This plate closes the lower end of a filter tube in a pump exhaust filter and houses a relief valve for when the tube clogs.

Datum: the lower end of the central pillar, sizes in mm.
- The pillar is a 10 hexagon with an M6 thread. An M6 screw with a sealing washer 11 across pulls the plate against it from below.
- Tube: 44 bore, 61 outside, lower end 1 below the datum, carrying a seal 4 thick to be squeezed by 0.6.
- Valve axis: 14 from the pillar's axis. The poppet has a 3.9 stem and an O-ring 10 x 2 on a 10.2 groove, and opens downward by 3.
- Valve spring: 7.2 outside, standing on the plate's top.
- Bowl wall: 68 across inside.
- Relief: from 0.4 bar, for up to 6 m³/h through at least 33 mm².
- Oil at up to 80 °C. Yearly need: 5,000.

The seal must be squeezed to 3.4 mm below a tube end that is 1 mm down, so its face lies 4.4 mm below the pillar's end. The middle of the plate therefore stands up as a 43.4 mm step, which also centres the seal and with it the tube. The disc is 60 mm across and 4.6 mm thick, and the middle is 9 mm.

That thick middle gives the valve its depth. From below come a 90° seat, 15 mm at the mouth, and a 12 mm throat that ends 3 mm up. Above them a 4 mm bore guides the stem over 6 mm with 0.1 mm of play.

Eight 2.3 mm vents give 33 mm². On a 9.5 mm circle they start at the spring's outside and stay inside the throat.

The plate is turned from 6061-T6 bar. Seat, guide and vents are then milled in one set-up, because a seat out of line with its guide would leak.

The part in build123d (millimetres):

```python
"""Valve plate: origin on the pillar's axis in the plate's underside, 9 below the pillar's lower end, Z up."""

from build123d import *

M6_CLEAR = 6.6
BREAK = 0.3
TUBE_BORE = 44
SEAL_BORE = TUBE_BORE
SQUEEZE = 0.6  # of each end seal, when the plate meets the pillar
DISC_D = 60
PLATE_T = 4 + SQUEEZE
STEP_D, STEP_H = SEAL_BORE - 0.6, 4.4  # centres the seal and the tube on the plate
VALVE_X = 14
MOUTH_D, THROAT_D, THROAT_H = 15, 12, 3  # seat of 90 degrees
VENTS, VENT_D, VENT_CIRCLE = 8, 2.3, 9.5
GUIDE_D = 4
PLATE_H = PLATE_T + STEP_H
PLATE_TOP = [(STEP_D - 1, PLATE_H), (STEP_D, PLATE_H - 1), (STEP_D, PLATE_T), (DISC_D - 2 * BREAK, PLATE_T), (DISC_D, PLATE_T - BREAK)]
PLATE_UNDER = [(DISC_D - 2 * BREAK, 0), (DISC_D, BREAK)]
DOWN = (Align.CENTER, Align.CENTER, Align.MAX)


def half_section(points):
    """The face to revolve, from (diameter, height) pairs."""
    with BuildSketch(Plane.XZ) as section:
        with BuildLine():
            Polyline([(d / 2, z) for d, z in points], close=True)
        make_face()
    return section.sketch


with BuildPart() as plate:
    revolve(half_section([(0, PLATE_H), *PLATE_TOP, *PLATE_UNDER[::-1], (0, 0)]), Axis.Z)
    Hole(M6_CLEAR / 2)
    # Seat, guide and vents of the relief valve
    with Locations(Plane((VALVE_X, 0, 0), z_dir=(0, 0, -1))):
        Hole(THROAT_D / 2, THROAT_H)
        Cone(THROAT_D / 2, MOUTH_D / 2, (MOUTH_D - THROAT_D) / 2, align=DOWN, mode=Mode.SUBTRACT)
        Hole(GUIDE_D / 2)
        with PolarLocations(VENT_CIRCLE / 2, VENTS):
            Hole(VENT_D / 2)

result = plate.part
```
